- The rising part of a robot's rack lift: it carries a turning plate and its drive. 3,000 a year.
- Datum: centre and seat of the plate's slewing ring; x left, y rear, z up.
- Ring: bore 316 mm, twelve M6 threads on radius 168, from below. Its teeth reach radius 210.
- Turn drive: hangs at (0, −228), seat at z −13.5, flange 84 across, spigot 50, four M5 on radius 35, at 55° from x and every 90° on.
- Four lift links push up on 16 mm pins at y −98.5 and 141.5, z −28.5, outboard of x ±172; the links' middles lie at x ±179.5.
- Four 20 mm guide posts at (±81, ±122) slide in fixed bushes, 55.5 mm below the datum when lowered and 115.5 when raised. The bushes' housings are 50 long. A buffer ring, 40 across and 5 thick, is glued under the frame round each post, at z −25.5, and lands on the housing.
- A camera looks up through the centre. Its housing has four M5 screws at (±130, ±60), z 0.
- A moulded skirt hangs round the frame, on four M5 screws at (±159, −159) and (±166, 151), z +17.
- A flat switch, 30 × 14 × 7, senses the plate's home position: radius 145, −70° from x, z +1, on two M3 screws 20 apart, square to the radius. Its lead goes down through the floor.
- Two M5 cable posts hang at (−28, −138) and (68, −177), z −18.5.
- Plate's underside: z +25.
- Load 9 kN down, 400 N m about z.

So many seats at different heights on one light piece call for a casting. A356, gravity die cast upside down, heat treated and then machined, suits 3,000 a year.

The frame is a dish with a 6 mm floor. Its rim stands round the ring's teeth, and a lobe encloses the pinion. A raised ring, milled to fit the 316 mm bore, seats and centres the bearing. The middle is open to a radius of 88 mm for the camera.

The guide posts settle the sockets. At 400 N m each post takes 685 N, 100 mm below the middle of its socket when raised, which is 69 N m. In a socket 21 mm deep that gives about 50 MPa at the edges, which the alloy bears; the post's screw then only has to pull.

The pin lugs are 20 mm thick. Half of the 9 kN on one pin, over 16 × 20 mm, is 14 MPa, but the link pushes 17.5 mm outboard of the lug's middle, and that 79 N m adds 74 MPa at the edges. The alloy, which yields at about 180 MPa, bears these 88 MPa too. Ribs tie the posts' bosses together in pairs, and four small holes drain the floor inside the raised ring. The trough under the teeth has no drain: what gathers there must be wiped out with the plate and the ring off, as the teeth leave only about 5 mm to the rim.

CAD program (CadQuery, mm):

```python
"""Lift frame, with the lift lowered. The origin lies on the floor under the ring's centre: the brief's datum is at z 208.5 here, and the axes point the same ways."""

import math
import cadquery as cq

SIDES = (1, -1)


def polar(r, degrees, about=(0, 0)):
    return about[0] + r * math.cos(math.radians(degrees)), about[1] + r * math.sin(math.radians(degrees))


def circle_of(r, count, first=0, about=(0, 0)):
    return [polar(r, first + 360 * k / count, about) for k in range(count)]


def left_and_right(*places):
    return [(s * x, *rest) for x, *rest in places for s in SIDES]


def corners(x, y, about=(0, 0)):
    return [(about[0] + s * x, about[1] + t * y) for t in SIDES for s in SIDES]


PITCH = {3: 0.5, 5: 0.8}
TAP_DRILL = {3: 2.5, 5: 4.2}
CLEAR = {5: 5.5, 6: 6.6, 8: 9}
RUN_OUT = 3  # pitches of drilled hole under a blind thread
DRAFT = 2  # gravity die castings
STOCK = 1.5  # machining stock on them
COVE = 3  # the fillet at the root of a cast rib, boss or wall
FLANK_STOCK = 1.1  # at the top of a lug, where the draft leaves least
CUTTER = 20  # the end mill that faces flanks
GAP = 0.5
RIB = 7
HEAVY_RIB = 18  # the ribs that carry the load from the lift's lugs
BOSS_R = 7
TURN_CLOCK = 190
TURN_FLANGE = (42, 195)  # its radius and the height of its seat
TURN_SPIGOT_R = 25
SHAFTS = [(-160, 100), (80, 100)]  # y and z of two shafts in the lift below; the pins' y is counted from them
BELL_X = (152, 172)
EYE_R = 16
TOP_PINS = [(y + 61.5, 180) for y, _ in SHAFTS]
LINK_BUSH_D = 16
GUIDES = corners(81, 122)
GUIDE_D, GUIDE_Z = 20, 153
GUIDE_BLOCK = (54, 50, 41)
GUIDE_POST = (60, 204)
POST_SOCKET, SOCKET_LEAD = GUIDE_D - 0.04, 0.5  # the posts are pressed in 21 deep: the sockets carry the plate's torque, the screws only the pull
PAD_R, PAD_T = 20, 5  # radius and thickness of the buffers under the posts' bosses
SWITCH_HOLES = 10
PLATE_TOP = 250
PLATE_T, FACING_T = 15, 1.5
PLATE_Z = PLATE_TOP - FACING_T - PLATE_T
WELL_SCREWS = corners(130, 60)
RING_T, RING_BORE_R, RING_RACE_R = 22, 158, 182
RING_SEAT = PLATE_Z - RING_T - 3
RING_SCREWS = circle_of(168, 12, 15)
MODULE = 2
RING_TEETH = 208
PINION_TEETH = 20
PINION_AT = (0, -MODULE * (RING_TEETH + PINION_TEETH) / 2)
DISH = (196, 202)  # the lift frame's floor
DISH_HOLE_R, DISH_DRAINS = 88, circle_of(112, 4, 45)
GUARD_R, GUARD_TOP, LOBE_R = 221, 225, 52
DISH_BOSS_Z, POST_SCREW_Z, RING_SCREW_Z = 203, 208, 195
LIFT_SKIRT_Z = 225.5  # its seat
SKIRT_SCREWS = left_and_right((159, -159), (166, 151))
HOME_SWITCH, HOME_SEAT = (145, -70), 209.5  # radius, angle and height: the head of a shoulder screw in the plate passes 1.5 above it
HANGERS, HANGER_Z = [(-28, -138), (68, -177)], 190  # where the posts of the cable clips are screwed on


def spread(shape, places):
    """Copies of a shape at places on the floor plan."""
    return cq.Workplane(obj=cq.Compound.makeCompound([shape.moved(cq.Location((x, y, 0))) for x, y in places]))


def peg(places, r, start, end, draft=0):
    """Round bosses or holes of radius r at their start, narrowing by the draft."""
    length, base, way = abs(end - start), cq.Vector(0, 0, start), cq.Vector(0, 0, math.copysign(1, end - start))
    if draft:
        return spread(cq.Solid.makeCone(r, r - length * math.tan(math.radians(draft)), length, base, way), places)
    return spread(cq.Solid.makeCylinder(r, length, base, way), places)


def strip(a, b, width, start, end, draft=0):
    """A round-ended strip from a to b, drawn out from one height to another, narrowing by the draft."""
    middle = ((a[0] + b[0]) / 2, (a[1] + b[1]) / 2, start)
    plane = cq.Plane(middle, (b[0] - a[0], b[1] - a[1], 0), (0, 0, math.copysign(1, end - start)))
    return cq.Workplane(plane).slot2D(math.dist(a, b) + width, width).extrude(abs(end - start), taper=draft)


def lever(plane, *eyes):
    """The outline that a taut band takes round circles (centre, radius), given anticlockwise."""
    ways = []
    for (a, ra), (b, rb) in zip(eyes, eyes[1:] + eyes[:1]):
        ways.append(math.degrees(math.atan2(b[1] - a[1], b[0] - a[0]) - math.acos((ra - rb) / math.dist(a, b))))
    band = cq.Workplane(plane).moveTo(*polar(eyes[0][1], ways[-1], eyes[0][0]))
    for k, (centre, r) in enumerate(eyes):
        after, after_r = eyes[(k + 1) % len(eyes)]
        half = (ways[k] - ways[k - 1]) % 360 / 2
        band = band.threePointArc(polar(r, ways[k - 1] + half, centre), polar(r, ways[k], centre))
        if k < len(eyes) - 1:
            band = band.lineTo(*polar(after_r, ways[k], after))
    return band.close()


def turned(points):
    """A solid of revolution about the upright axis, from its (radius, height) corners."""
    return cq.Workplane("XZ").polyline(points).close().revolve(360, (0, 0), (0, 1))


def draft_gain(height):
    return height * math.tan(math.radians(DRAFT))


def ground(box, z, way, margin):
    """A block that reaches out round a bounding box, with its face at z."""
    return (
        cq.Workplane("XY", origin=(box.center.x, box.center.y, z))
        .rect(box.xlen + 2 * margin, box.ylen + 2 * margin)
        .extrude(-margin * way)
    )


def coved(body, floor, way=1):
    """A rib or boss with a fillet where it stands on a floor (1) or hangs under it (-1)."""
    box, root = body.val().BoundingBox(), floor - 0.1 * way
    foot_edges = cq.selectors.BoxSelector(
        (box.xmin - 5, box.ymin - 5, root - 0.01), (box.xmax + 5, box.ymax + 5, root + 0.01)
    )
    return (
        body.union(ground(box, root, way, 10))
        .edges(foot_edges)
        .fillet(COVE)
        .cut(ground(box, floor - 0.08 * way, way, 20))
    )


def boss(places, top, r, foot, cove=True):
    """Cast bosses with stock on their tops, which are faced down to top. Their feet lie 1 inside the floor."""
    way = math.copysign(1, top - foot)
    body = peg([(0, 0)], r + draft_gain(abs(top - foot)), foot, top + way * STOCK, DRAFT)
    if cove and abs(top - foot) > COVE:
        body = coved(body, foot + way, way)
    return spread(body.val(), places)


def rib(a, b, top, width, foot):
    way = math.copysign(1, top - foot)
    return coved(strip(a, b, width, foot, top, DRAFT), foot + way, way)


def drilled(places, d, top, depth):
    return peg(places, d / 2, top + GAP, top - depth)


def tapped(places, d, top, depth):
    return drilled(places, d, top, depth).union(drilled(places, TAP_DRILL[d], top, depth + RUN_OUT * PITCH[d]))


BELL_T = BELL_X[1] - BELL_X[0]
PAD_Z = GUIDE_Z + GUIDE_BLOCK[1] / 2 + PAD_T
TURN_SCREWS = circle_of(35, 4, 45 + TURN_CLOCK, PINION_AT)
HOME_SCREWS = [polar(s * SWITCH_HOLES, HOME_SWITCH[1] + 90, polar(*HOME_SWITCH)) for s in SIDES]
SEAT_R, RING_PILOT_R = RING_RACE_R + 2, RING_BORE_R - 0.015
DISH_PADS = [(TURN_SCREWS, DISH_BOSS_Z, 14), (HOME_SCREWS, HOME_SEAT, 14), (GUIDES, POST_SCREW_Z, 14), (WELL_SCREWS, RING_SEAT, 16), (SKIRT_SCREWS, LIFT_SKIRT_Z, 16)]

under, floor = DISH

# The casting: the dish with its guard
frame = peg([(0, 0)], GUARD_R, under, GUARD_TOP, DRAFT)
frame = frame.union(strip(PINION_AT, (0, 0), 2 * LOBE_R, under, GUARD_TOP, DRAFT))
frame = frame.union(
    cq.Workplane("XY", origin=(0, 0, under))
    .pushPoints([(s * 153, TOP_PINS[1][0]) for s in SIDES])
    .placeSketch(cq.Sketch().rect(45, 44).vertices().fillet(6))
    .extrude(floor + 3 - under, taper=DRAFT)
)  # over the rear lugs
inset = 5.5 + draft_gain(GUARD_TOP + 1 - floor)
frame = frame.cut(peg([(0, 0)], GUARD_R - inset, floor, GUARD_TOP + 1, -DRAFT))
frame = frame.cut(strip(PINION_AT, (0, 0), 2 * (LOBE_R - inset), floor, GUARD_TOP + 1, -DRAFT))

# The ring's seat and the bosses
frame = (
    frame.union(turned([(RING_BORE_R - 3.2, floor - 1), (SEAT_R + 0.5, floor - 1), (SEAT_R, RING_SEAT + STOCK), (RING_BORE_R + 1.2, RING_SEAT + STOCK), (RING_BORE_R + 1, RING_SEAT + 4), (RING_BORE_R - 2.6, RING_SEAT + 4)]))
    .union(boss(TURN_SCREWS, DISH_BOSS_Z, 5.5, floor - 1))
    .union(boss(HOME_SCREWS, HOME_SEAT, 5.5, floor - 1))
    .union(boss(WELL_SCREWS, RING_SEAT, 6.5, floor - 1, False))
    .union(peg(GUIDES, 16, floor - 1, POST_SCREW_Z + FLANK_STOCK, 35))
    .union(boss(GUIDES, PAD_Z, PAD_R - 1, under + 1))
    .union(boss(SKIRT_SCREWS, LIFT_SKIRT_Z, BOSS_R, under, False))
    .union(boss(HANGERS, HANGER_Z, 6, under + 1))
    .union(boss([PINION_AT], TURN_FLANGE[1], TURN_FLANGE[0] + 1, under + 1))
    .union(boss(RING_SCREWS, RING_SCREW_Z, 6.5, under + 1))
)

# The lugs
for y, z in TOP_PINS:
    for s in SIDES:
        eye = lever("YZ", ((y, z), EYE_R), ((y + 18, under + 8), 1), ((y - 18, under + 8), 1)).extrude(200, both=True)
        section = [(s * (BELL_X[0] - FLANK_STOCK - 1.2), under + 1), (s * (BELL_X[0] - FLANK_STOCK), z - EYE_R - 1), (s * (BELL_X[1] + FLANK_STOCK), z - EYE_R - 1), (s * (BELL_X[1] + FLANK_STOCK + 1.2), under + 1)]
        frame = frame.union(eye.intersect(cq.Workplane("XZ").polyline(section).close().extrude(200, both=True)))

# The ribs
for s in SIDES:
    frame = frame.union(rib((-GUIDES[0][0], s * GUIDES[0][1]), (GUIDES[0][0], s * GUIDES[0][1]), under - 8, RIB, under + 1))
for s in SIDES:
    frame = frame.union(rib((s * 95, 135), (s * 153, 145), under - 6, HEAVY_RIB + 4, under + 1))

frame = frame.cut(peg([(0, 0)], DISH_HOLE_R, floor + 1, under - 1, DRAFT))
frame = frame.cut(peg([PINION_AT], TURN_SPIGOT_R - 1, floor + 1, under - 4, DRAFT))

# Machining: the seats and pads
for places, z, cutter in DISH_PADS:
    frame = frame.cut(peg(places, cutter / 2, z, z + STOCK + 1))
frame = (
    frame.cut(turned([(RING_PILOT_R, RING_SEAT), (SEAT_R + 2, RING_SEAT), (SEAT_R + 2, RING_SEAT + 6), (RING_PILOT_R, RING_SEAT + 6)]))
    .cut(peg(GUIDES, PAD_R + 1, PAD_Z, PAD_Z - 3))
    .cut(peg([PINION_AT], TURN_FLANGE[0] + 2, TURN_FLANGE[1], TURN_FLANGE[1] - 3))
    .cut(peg(RING_SCREWS, 7, RING_SCREW_Z, RING_SCREW_Z - 3))
    .cut(peg(HANGERS, 7, HANGER_Z, HANGER_Z - 3))
    .cut(peg([PINION_AT], TURN_SPIGOT_R, TURN_FLANGE[1] - 1, floor + 1))
)

# The lugs' flanks
for y, z in TOP_PINS:
    for x, side, root in zip(BELL_X, (-1, 1), (5, 1)):
        for s in SIDES:
            middle = s * (x + side * CUTTER / 2)
            frame = frame.cut(strip((middle, y - 21), (middle, y + 21), CUTTER, under - root, z - EYE_R - 2))

# The holes
frame = (
    frame.cut(drilled(RING_SCREWS, CLEAR[6], RING_SEAT, RING_SEAT - RING_SCREW_Z))
    .cut(peg(GUIDES, POST_SOCKET / 2, PAD_Z - GAP, GUIDE_POST[1]))
    .cut(peg(GUIDES, POST_SOCKET / 2 + SOCKET_LEAD + GAP, PAD_Z - GAP, PAD_Z + SOCKET_LEAD + GAP, 45))
    .cut(drilled(GUIDES, CLEAR[8], POST_SCREW_Z, POST_SCREW_Z - GUIDE_POST[1]))
    .cut(drilled(TURN_SCREWS, CLEAR[5], DISH_BOSS_Z, DISH_BOSS_Z - TURN_FLANGE[1]))
    .cut(drilled(WELL_SCREWS, 5, RING_SEAT, RING_SEAT - under))
    .cut(drilled(HANGERS, 5, floor, floor - HANGER_Z))
    .cut(tapped(SKIRT_SCREWS, 5, LIFT_SKIRT_Z, 10))
    .cut(tapped(HOME_SCREWS, 3, HOME_SEAT, 7))
    .cut(drilled([polar(*HOME_SWITCH)], CLEAR[6], floor, floor - under))
    .cut(drilled(DISH_DRAINS, CLEAR[6], floor, floor - under))
)
for s in SIDES:
    frame = frame.cut(
        cq.Workplane("YZ", origin=(s * BELL_X[0], 0, 0))
        .pushPoints(TOP_PINS)
        .circle(LINK_BUSH_D / 2)
        .extrude(s * (BELL_T + GAP))
    )

result = frame
```
